- Outer frame of the forward camera window in a pod's nose.
- Datum: the outer face of a flat round land, 110 mm across, on the nose panel. The panel is 2 mm thick and has a 95.6 mm hole.
- The camera needs a clear view 74 mm across.
- The window is a glass disc of 81 x 10 mm. An O-ring of 76 mm bore and 2.5 mm cord seals each of its faces.
- A ring nut, M95 x 1, comes on from behind. It bears on the back of the panel, and its seat for the rear O-ring lies 15 mm behind the datum.
- Load: the window's 0.13 kg at 18 g, 23 N, factor included.
- Rain straight from ahead, -30 to +40 C.
- One per pod, 4 a year.

Every surface that matters here is round and concentric, so the bezel is turned from 6061-T6 bar.

A 104 mm flange, 2 mm thick, lies on the land and leaves 3 mm of it showing all round. Behind it an M95 x 1 thread passes the panel's hole, so one nut clamps bezel, panel and window together without screws in the thin nose. The flange is bedded on the land in sealant, because the O-rings seal only the glass, and rain could otherwise pass under the flange and through the 0.3 mm gap round the thread into the nose. Once cured, the bed also keeps the bezel from turning while the nut is tightened.

The window drops into an 81.6 mm pocket from behind and rests against a lip with the 74 mm view. The lip's back lies 1 mm behind the land. From there to the nut's seat is 14 mm: 10 mm of glass and 2 mm for each O-ring, which squeezes the 2.5 mm cord by a fifth.

The body ends 14 mm behind the land, 1 mm short of the seat, so the nut reaches its O-ring first.

The part in CadQuery (millimetres):

```python
"""Tip bezel."""

import cadquery as cq

BEZEL_DEPTH = 14

clear, thread, flange = 74 / 2, 95 / 2, 104 / 2
pocket = clear + 3.8

# An (r, z) outline, anticlockwise, with its outside corners chamfered
outline = [
    (pocket, -BEZEL_DEPTH + 0.5),
    (pocket + 0.5, -BEZEL_DEPTH),
    (thread - 0.7, -BEZEL_DEPTH),
    (thread, -BEZEL_DEPTH + 0.7),
    (thread, 0),
    (flange - 0.3, 0),
    (flange, 0.3),
    (flange, 2 - 1),
    (flange - 1, 2),
    (clear + 0.5, 2),
    (clear, 2 - 0.5),
    (clear, -1 + 0.3),
    (clear + 0.3, -1),
    (pocket, -1),
]

result = (
    cq.Workplane("XZ")
    .polyline(outline)
    .close()
    .revolve(360, (0, 0, 0), (0, 1, 0))
)
```
